- A bundle of cables rises from a robot's base into the cabinet above, across an open slot. This part guards the bundle there.
- Datum: the top face of the base's 4 mm steel plate. The cabinet's floor lies 40 mm above it and rests on feet of its own.
- Both plates have a 56 mm hole on the same axis, lined by a rubber grommet with a 50 mm bore. Each grommet's lip is 61 mm across and stands 2 mm into the slot.
- The part stays on the lower plate when the cabinet is lifted off.
- It must carry none of the cabinet's weight.
- Laser scanners look through the slot, so its shadow should be narrow.
- Chips and coolant drips reach it.
- Needed: 100 a year.

A plain ring of steel tube does this job. Its bore has to clear the 61 mm lips of the grommets, and its outside should be as small as possible for the scanners. Tube of 70 mm with a 2 mm wall has a 66 mm bore, which leaves 2.5 mm round each lip.

The length is 39 mm in a slot of 40 mm. The 1 mm left at the top keeps the cabinet's weight on its own feet, and lets the cabinet lift straight off.

S235 can be welded to the steel plate below. The seam runs all round, so that coolant on the plate can't creep under the tube to the hole. Tube and plate are painted after welding and before the grommet goes in, as bare S235 would rust. Two square saw cuts make the piece, so it needs no tool or fixture of its own. The cables touch only the grommets, so the bore needs no machining.

The part in CadQuery (millimetres):

```python
"""Cable duct."""

import cadquery as cq

FLOOR_Z = 472
BASE_TOP_Z = 432
DUCT_D = 70
DUCT_WALL = 2
DUCT_H = FLOOR_Z - BASE_TOP_Z - 1

bore = DUCT_D - 2 * DUCT_WALL

result = cq.Workplane("XY").circle(DUCT_D / 2).circle(bore / 2).extrude(DUCT_H)
```
